- Closes the right front corner of a balance's glass shield. It holds the front pane and stops two sliding doors. For cleaning, the user takes it off forward without tools.
- Datum: x from the centre line, y rearward from the shield's front, z from the rail's underside.
- Rail: begins at y 6.4; x 75 to 97, z 0 to 16.5. Port 7 x 4.3 mm, centred on x 89.8, top z 13.1. Slot 7.3 mm wide, z 2 to 5.5, on x 82.5, open below through a 4.4 mm neck; a 7 mm hole widens the neck at y 21.4.
- Front pane: y 3.2 to 6.2; edge at x 90.5 up to z −1.5, then at x 78.2 up to z 8.4.
- Doors, 3 mm glass, must stop at y 3: side door x 91 to 94; top door above z 9.2, inside x 84.5. Each is pushed with 3 N.
- Wiped with 70% ethanol.
- 8,000 a year.

The cap must hold against two doors, 6 N together, and still come off by hand. A tongue 6.6 x 4 mm reaches 22 mm into the rail's port and carries it. A latch in the slot below keeps it from coming forward.

The latch is a strip 5 mm wide and 1.7 mm thick. Its barb drops 0.6 mm into the rail's hole. The barb's front is upright, so a door's push cannot free it, and its rear slopes to lead it in. A key under the barb hangs 1 mm below the rail. The cheek beside the pane is joined to the strip's edge as far as y 6, and the radius there runs out at y 6.8, so only 14.6 mm bend freely. Pressed flush, the key strains the strip by 3 x 1.7 x 1 / (2 x 14.6²) = 1.2%. I therefore mould the cap in unfilled PC-ABS rather than a stiffer glass-filled plastic. How it stands ethanol is to be tested. Sharp corners at the strip's root would at least double the strain there, and it would crack there first. They therefore have a radius of 0.8 mm, about half the strip's thickness: at the face, above and below the strip, and at the cheek's end. That leaves a rise of about a fifth, to 1.4%. Above the strip the cheek ends at y 5, to make room for its radius.

The face is 3 mm thick, and its back is the stop for both doors. It also covers the pane's upper corner, and a cheek at x 78.5 locates the pane sideways with 0.3 mm of play.

CAD program (build123d, mm):

```python
"""Right cap. Its face is y = 0, and the rail's underside is z = 337.5. The tongue passes over the front pane into the rail; a press on the key under the rail frees the latch."""

from math import radians, tan
from build123d import *

wall = 2.5
glass, play, cap_t = 3, 0.3, 3
pane_y = cap_t + 0.2
rail_y = pane_y + glass + 0.2
rail_z = 337.5
rail_top = 354
rail_in, rail_out, rail_crown = 75, 97, 80
lid_z = 346.7
front_top = lid_z - 0.8
tongue_x, tongue_size, tongue_top = 89.8, (6.6, 4, 22), 350.6  # a cap's tongue: width, height, length in the rail
cap_z = 336
latch_w, latch_t, latch_l, latch_hole, barb_h = 5, 1.7, 15, 7, 0.6  # a cap's latch; its length is from the rail's end to the barb
rod_x = 82.5
nut_z = rail_z + 2
latch_z = nut_z + play
latch_top, latch_r = latch_z + latch_t, 0.8  # the strip's upper face, and the radius of the corners at its root
cheek_x, cheek_y = 78.5, cap_t + glass  # the cheek's side by the pane, and its end


def outline(corners, plane=Plane.XY):
    """A face through corners (u, v) or (u, v, radius)."""
    with BuildSketch(plane) as sketch:
        Polygon(*[c[:2] for c in corners], align=None)
        for u, v, radius in (c for c in corners if len(c) == 3):
            fillet(sketch.vertices().sort_by_distance((u, v))[0], radius)
    face = sketch.sketch.face()
    return face if face.normal_at().dot(plane.z_dir) > 0 else -face


def turned(profile):
    """A round piece from its half section (radius, z)."""
    with BuildPart() as piece:
        revolve(outline(profile, Plane.XZ), Axis.Z)
    return piece.part


def peg(d, z0, z1, draft=1.0, tip_r=0):
    """A boss or core pin, d across at its tip z1 and wider by its draft at its root z0."""
    return turned([(0, z0), (d / 2 + abs(z1 - z0) * tan(radians(draft)), z0), (d / 2, z1, tip_r) if tip_r else (d / 2, z1), (0, z1)])


def across(profile, half=150):
    """A section (y, z), drawn out to both sides."""
    return Solid.extrude(outline(profile, Plane.YZ.offset(-half)), (2 * half, 0, 0))


barb_y, barb_d = rail_y + latch_l, latch_hole - 0.3

top, out, low = rail_top, rail_out + 0.3, cap_z
with BuildPart() as cap:
    extrude(outline([(rail_in - 0.3, low, 1.5), (out, low, 1.5), (out, top, 2), (rail_crown - 0.3, top, 2), (rail_in - 0.3, rail_z + 4.5, 3)],
                    Plane.XZ.offset(-rail_y)), rail_y, taper=1)
    chamfer(cap.faces().sort_by(Axis.Y)[0].edges(), 0.5)
    extrude(outline([(70, 330), (out - 2.6, 330), (out - 2.6, top - wall, 1), (70, top - wall)], Plane.XZ.offset(-rail_y)), rail_y - cap_t, taper=1, mode=Mode.SUBTRACT)
    with BuildSketch(Plane.XZ.offset(-cap_t)):
        with Locations((tongue_x, tongue_top)):
            RectangleRounded(*tongue_size[:2], 0.5, align=(Align.CENTER, Align.MAX))
    extrude(amount=cap_t - rail_y - tongue_size[2], taper=0.5)
    strip = [(cap_t - 1, latch_z - 1), (cap_t, latch_z - 1), (cap_t, latch_z, latch_r), (barb_y, latch_z),
             (barb_y, latch_top), (cap_t, latch_top, latch_r), (cap_t, latch_top + 1), (cap_t - 1, latch_top + 1)]
    add(Pos(rod_x, 0) * across(strip, latch_w / 2))
    cheek = [(cap_t, latch_z), (cheek_y, latch_z), (cheek_y, latch_top), (cheek_y - 1, latch_top, latch_r), (cheek_y - 1, front_top), (cap_t, front_top)]
    add(Pos(cheek_x + wall / 2, 0) * across(cheek, wall / 2))  # cheek beside the front pane
    side = rod_x - latch_w / 2  # the strip's edge, rounded into the cheek's end
    extrude(outline([(side - 1, cheek_y - 0.1), (rod_x, cheek_y - 0.1), (rod_x, cheek_y + 1), (side, cheek_y + 1), (side, cheek_y, latch_r), (side - 1, cheek_y)],
                    Plane.XY.offset(latch_z)), latch_t)
    ramp = across([(barb_y - 5, nut_z - barb_h), (barb_y - 1, nut_z - barb_h), (barb_y + 4, latch_z + 0.4), (barb_y + 4, top), (barb_y - 5, top)])
    add(Pos(rod_x, barb_y) * peg(barb_d, nut_z - barb_h, latch_z + latch_t, 0) & ramp)
    with BuildSketch(Plane.XY.offset(latch_z + 0.5)):  # key
        with Locations((rod_x, barb_y)):
            SlotOverall(barb_d - 0.6, 2.6, rotation=90)
    extrude(amount=cap_z - latch_z, taper=1)
    with BuildSketch(Plane.XZ):
        with Locations((80.5, rail_z + 3)):
            SlotOverall(8, 1.8)
    extrude(amount=-1.2, mode=Mode.SUBTRACT)

result = cap.part
```
